Bearing wanted for the swing arm of a robot's drive wheel, two per arm, one from each side.

The aluminium arm is 50 mm wide, with a 16 mm H7 bore right through it. A hardened, ground pin of 11.93 mm passes through, held by two steel cheeks 54.8 mm apart, so there is 2.4 mm between arm and cheek on each side. The arm rocks up to 6 degrees each way, thousands of times a shift, and never turns fully.

The wheel stands 72.5 mm to one side of the arm. At full bump its 505 N therefore tries to tilt the arm with 37 N m, which the two bearings must resist between them. Tyre scrub on a laden wheel gives 220 N along the pin, with 32 N m of tilt and 32 N m of twist. Dusty indoor floors; the rental depots will not service it. 800 a year.

Small rocking angles suit a plain bearing; balls would dwell on the same spots and dent them. Phosphor bronze runs well on a hardened pin, but only while it is greased. A solid bush has no store of lubricant and nobody will renew it, so it would run dry and wear. This one is therefore of sintered bronze, whose pores are filled with oil: at slow rocking that is commonly allowed about 14 MPa, against the 7.2 MPa worked out below. The bore is finished with a sharp tool, which leaves the pores open.

Each seat is 15 mm long, so the centres of the pair are 35 mm apart and full bump puts about 1,050 N on each. Scrub, with tilt and twist at right angles, puts about 1,300 N on each: 7.2 MPa over 12 x 15 mm. The 22 mm flange, 2 mm thick, takes the side push and keeps the aluminium off the steel cheek, with 0.4 mm of play left on each side.

The outside is 16.05 mm for a press fit, with a 1 mm taper to start it straight. Pressing may close the 12 mm bore by up to 0.05 mm, and the pin's 0.07 mm of play allows for that. Seat, flange and bore are turned in one chucking, so they run true to each other.

CAD program (FreeCAD, mm):

```python
"""Pivot bush, of oil-filled sintered bronze."""

import FreeCAD as App
import Part
from FreeCAD import Vector

PIVOT_D = 12
BUSH_D, BUSH_L, BUSH_FLANGE, BUSH_PRESS = 16, 15, (22, 2), 0.05


def turned(points):
    """A profile of (radius, z) revolved about z."""
    corners = [Vector(r, 0, z) for r, z in points]
    face = Part.Face(Part.makePolygon(corners + corners[:1]))
    return face.revolve(Vector(0, 0, 0), Vector(0, 0, 1), 360)


BUSH_R = (BUSH_D + BUSH_PRESS) / 2
BUSH_PROFILE = [(BUSH_R - 0.4, -BUSH_L), (BUSH_R, 1 - BUSH_L), (BUSH_R, 0), (BUSH_FLANGE[0] / 2, 0), (BUSH_FLANGE[0] / 2, BUSH_FLANGE[1])]


def make_pivot_bush():
    return turned([(PIVOT_D / 2, -BUSH_L), *BUSH_PROFILE, (PIVOT_D / 2, BUSH_FLANGE[1])])


result = make_pivot_bush()
Part.show(result)
```
